Each forearm of a serving robot hides a member that carries one side of the tray. It reaches forward from a steel cross beam of 25 mm square tube. Distances run from the beam's front face.

- Two rubber tray mounts stand on top at 143.5 and 311.5 mm, level with the beam's top. Each has an M6 stud that reaches 18 mm down.
- A plastic cover is screwed on from below with M5 screws at 113.5 and 278.5 mm, its seats level with the beam's underside.
- Worst load, with a guest leaning on a full tray: 241 N down at the front mount and 66 N up at the rear one.
- Nothing may be reached from inside once the cover is on.
- 200 a year, left and right alike if possible.

At the beam the load adds up to 241 × 311.5 − 66 × 143.5 = 65.6 N m. A 25 mm square tube in S235 with a 2 mm wall has a section modulus of about 1,230 mm³, so it sees 53 MPa, and it sags by less than 1 mm. It is flush with the beam above and below, as the mounts and cover want, and welds to it with a plain square cut.

The piece is sawn to 323.5 mm, which leaves 12 mm beyond the front mount's centre.

A 2 mm wall holds only two turns of an M6 thread, so the holes take countersunk rivet nuts: 9 mm holes in the upper wall for M6, 7 mm in the lower for M5. Each hole goes through one wall only, and the hollow leaves room for the 18 mm studs. All holes lie on the middle line, so one piece serves both arms.

The model, in build123d:

```python
"""Arm tube, modelled on end: z runs forward from the beam's front face, and x points down.

ELBOW_X, ARM_TUBE_BACK, ARM_TUBE_END, FOREARM_SCREWS_X and MOUNTS_X count from a point 73.5 ahead of that face.
"""

from build123d import *

UP = (0, 0, 1)
RIVET_NUT = {5: (7, 8, 12), 6: (9, 10, 14)}  # countersunk: hole, head, length
TUBE = 25
ARM_WALL = 2
TUBE_R = 3
ELBOW_X = -86
ARM_TUBE_BACK = ELBOW_X + TUBE / 2
ARM_TUBE_END = 250
FOREARM_SCREWS_X, MOUNTS_X = (40, 205), (70, 238)


def at(point, z_dir=UP, x_dir=None):
    return (Plane(point, x_dir, z_dir) if x_dir else Plane(point, z_dir=z_dir)).location


def make_square_tube(length, wall):
    with BuildPart() as part:
        with BuildSketch():
            RectangleRounded(TUBE, TUBE, TUBE_R)
            RectangleRounded(TUBE - 2 * wall, TUBE - 2 * wall, TUBE_R - wall, mode=Mode.SUBTRACT)
        extrude(amount=length)
    return part.part


ARM_TUBE_HOLES = [(d, way, x - ARM_TUBE_BACK) for d, way, row in ((5, 1, FOREARM_SCREWS_X), (6, -1, MOUNTS_X)) for x in row]  # thread, lower or upper wall, place

with BuildPart() as part:
    add(make_square_tube(ARM_TUBE_END - ARM_TUBE_BACK, ARM_WALL))
    for d, way, z in ARM_TUBE_HOLES:
        with Locations(at((way * TUBE / 2, 0, z), (way, 0, 0))):
            CounterSinkHole(RIVET_NUT[d][0] / 2, RIVET_NUT[d][1] / 2, TUBE / 2, 90)

result = part.part
```
